Weather cover for the beam of a solar-row robot; it also carries a solar panel. Datum: middle of the beam, at the rails' mid-height.
- Two rails, outer faces at x = ±172.5, 50 mm high. Each has M5 nuts in its side at y = -1138, -650, -220, 365 and 830.
- Equipment below the deck reaches z = 37. Under the far roof sheet the battery reaches z = 57, from y = 880 to 1045.
- Panel 630 x 300 mm, centred at y = 71, with a 50 mm round junction box below it at y = 311.
- Hatch 220 x 200 mm, centred at x = -35, y = 570; M4 screws at ±100 and ±90 from its centre.
- Sloping roof sheets are welded on at both ends. They start at deck level at y = -1082 and 775, rise 61 mm by y = -1114 and 860, and run level to y = -1148 and 1072. Their sides need closing.
- A hoop of 1.5 mm sheet is welded to each end of the cover, at y = -1148 and 1072. Its legs hang to z = -164.
- Sun, rain, 50 °C. 300 a year.

Deck and both sides are one sheet of 1.2 mm 5052, so no seam runs along the top to leak. At 300 a year, laser and press brake beat any mould of this length.

The deck's top is at z = 45, which clears the equipment. It is 304 mm wide between the corners of its bends, for the 300 mm panel, and then falls 12 mm in a bevel on each side. The four long bends stiffen the thin sheet.

Beyond the deck the sides run on as flat cheeks, cut to the slope of the roof sheets, and close the ends without extra pieces. At the far end they deepen from z = -27 to -63, toward the hoop's legs. A 2 mm relief parts each cheek from the bent deck, so that the bends can end there.

The screw holes are slots 8.5 mm long, because ten holes over almost 2 m won't all line up. A 60 mm hole clears the junction box. The hatch opening is 176 x 160 mm, with holes for clinch nuts outside its corners. White powder coat keeps the sun's heat down.

The model, in build123d:

```python
"""Beam cover. Deck and sides in one sheet; at both ends the sides run on past the bends as the cheeks of the risers. Here z = 0 lies 266 mm below the rails' mid-height."""

import math
from build123d import *

BODY_X, SKIN_T = 172.5, 1.2  # BODY_X: inside the white skin
SKIN_BOTTOM, BEVEL_Z, DECK_X, DECK_Z, RISER_Z = 239, 299, 152, 311, 372
SKIN_X = BODY_X + SKIN_T
RAIL_Z = 266
STATIONS = (-1138, -650, -220, 365, 830)
HATCH_X = -35
HATCH_Y = 570
HATCH_W = 220
HATCH_L = 200
HATCH_SCREWS = [(a * (HATCH_W / 2 - 10), b * (HATCH_L / 2 - 10)) for a in (-1, 1) for b in (-1, 1)]
NEAR_RAMP, FAR_RAMP = (-1082, -1114, -1148, 20), (775, 860, 1072, 40)  # foot, crest, end, crest radius
RAMP_FOOT_Z = 295
FAR_SKIRT = [(FAR_RAMP[2], 203), (972, 214), (910, SKIN_BOTTOM)]
PANEL_Y = 71
JUNCTION_Y, JUNCTION = 240, 50  # from the middle of the panel
CLEAR = {3: 3.4, 4: 4.5, 5: 5.5, 6: 6.6}
CLINCH = {4: (5.4, 7.9), 5: (6.4, 8.7)}
ADD = Mode.ADD
CUT = Mode.SUBTRACT
SIDES = (1, -1)


def corner(before, at, after, radius):
    """Start, middle and end of the arc that rounds a corner."""
    back, ahead = (before - at).normalized(), (after - at).normalized()
    half = math.radians(back.get_angle(ahead)) / 2
    reach = radius / math.tan(half)
    return at + back * reach, at + (back + ahead).normalized() * (radius / math.sin(half) - radius), at + ahead * reach


def outline(corners):
    """A closed sketch through corners (a, b), or (a, b, radius) where they are rounded."""
    if sum(p[0] * q[1] - q[0] * p[1] for p, q in zip(corners, [*corners[1:], corners[0]])) < 0:
        corners = corners[::-1]
    points = [Vector(*p[:2]) for p in corners]
    turns = [corner(points[k - 1], p, points[(k + 1) % len(points)], c[2]) if len(c) > 2 else (p,) for k, (p, c) in enumerate(zip(points, corners))]
    with BuildSketch() as sketch:
        with BuildLine():
            for turn, following in zip(turns, [*turns[1:], turns[0]]):
                if len(turn) == 3:
                    ThreePointArc(*turn)
                if (following[0] - turn[-1]).length > 1e-6:
                    Line(turn[-1], following[0])
        make_face()
    return sketch.sketch


def mirrored(half):
    """Corners or places for a > 0, with their mirror images."""
    return [*half, *[(-p[0], *p[1:]) for p in reversed(half)]]


def window(a0, a1, b0, b1, radius=0):
    return outline([(a, b, radius) if radius else (a, b) for a, b in ((a0, b0), (a1, b0), (a1, b1), (a0, b1))])


def circles(places, d):
    with BuildSketch() as sketch:
        with Locations(*places):
            Circle(d / 2)
    return sketch.sketch


def slots(places, length, width, angle=90):
    with BuildSketch() as sketch:
        with Locations(*places):
            SlotOverall(length, width, rotation=angle)
    return sketch.sketch


def bent(path, t, radius):
    """The section of a bent sheet: one face runs along path, the metal lies to its left. A third number is that bend's own inside radius."""
    points = [Vector(*p[:2]) for p in path]
    ways = [(b - a).normalized() for a, b in zip(points, points[1:])]
    face, back = [], []
    for k, p in enumerate(points):
        into, out = ways[max(k - 1, 0)], ways[min(k, len(ways) - 1)]
        q = p + Vector(-into.Y - out.Y, into.X + out.X) * (t / (1 + into.dot(out)))
        inside = path[k][2] if len(path[k]) > 2 else radius
        radii = ((), ()) if k in (0, len(ways)) else ((inside + t,), (inside,)) if into.cross(out).Z > 0 else ((inside,), (inside + t,))
        face.append((p.X, p.Y, *radii[0]))
        back.append((q.X, q.Y, *radii[1]))
    return outline(face + back[::-1])


def along_x(sketch, x0, x1, mode=ADD):
    """Extrudes a sketch in (y, z)."""
    extrude(Plane.YZ.offset(x0) * sketch, x1 - x0, dir=(1, 0, 0), mode=mode)


def along_y(sketch, y0, y1, mode=ADD):
    """Extrudes a sketch in (x, z)."""
    extrude(Plane.XZ.offset(-y0) * sketch, y1 - y0, dir=(0, 1, 0), mode=mode)


def along_z(sketch, z0, z1, mode=ADD):
    """Extrudes a sketch in (x, y)."""
    extrude(Plane.XY.offset(z0) * sketch, z1 - z0, dir=(0, 0, 1), mode=mode)


def deck_path(bottom, *deck_radius):
    """The outer face of the beam's sides, bevels and deck, from right to left."""
    return mirrored([(SKIN_X, bottom), (SKIN_X, BEVEL_Z), (DECK_X, DECK_Z, *deck_radius)])


relief, cheeks = 2, []
for foot, crest, end, radius in (NEAR_RAMP, FAR_RAMP):
    start = foot + math.copysign(relief, foot)
    cheeks.append([(foot, RAMP_FOOT_Z - 1), (start, RAMP_FOOT_Z - 1), (start, DECK_Z + relief * (RISER_Z - DECK_Z) / abs(crest - foot)), (crest, RISER_Z, radius + SKIN_T), (end, RISER_Z, 2 + SKIN_T)])
side = [*cheeks[0], (NEAR_RAMP[2], SKIN_BOTTOM), *FAR_SKIRT[::-1], *cheeks[1][::-1]]
with BuildPart() as cover:
    along_y(bent(deck_path(SKIN_BOTTOM, 10), SKIN_T, 2), NEAR_RAMP[0], FAR_RAMP[0])
    for s in SIDES:
        along_x(outline(side), s * BODY_X, s * SKIN_X)
    along_x(slots([(y, RAIL_Z) for y in STATIONS], 8.5, CLEAR[5], 0), -SKIN_X, SKIN_X, CUT)
    along_z(window(HATCH_X - HATCH_W / 2 + 22, HATCH_X + HATCH_W / 2 - 22, HATCH_Y - HATCH_L / 2 + 20, HATCH_Y + HATCH_L / 2 - 20, 20), DECK_Z - SKIN_T, DECK_Z, CUT)
    along_z(circles([(HATCH_X + x, HATCH_Y + y) for x, y in HATCH_SCREWS], CLINCH[4][0]), DECK_Z - SKIN_T, DECK_Z, CUT)
    along_z(circles([(0, PANEL_Y + JUNCTION_Y)], JUNCTION + 10), DECK_Z - SKIN_T, DECK_Z, CUT)

result = cover.part
```
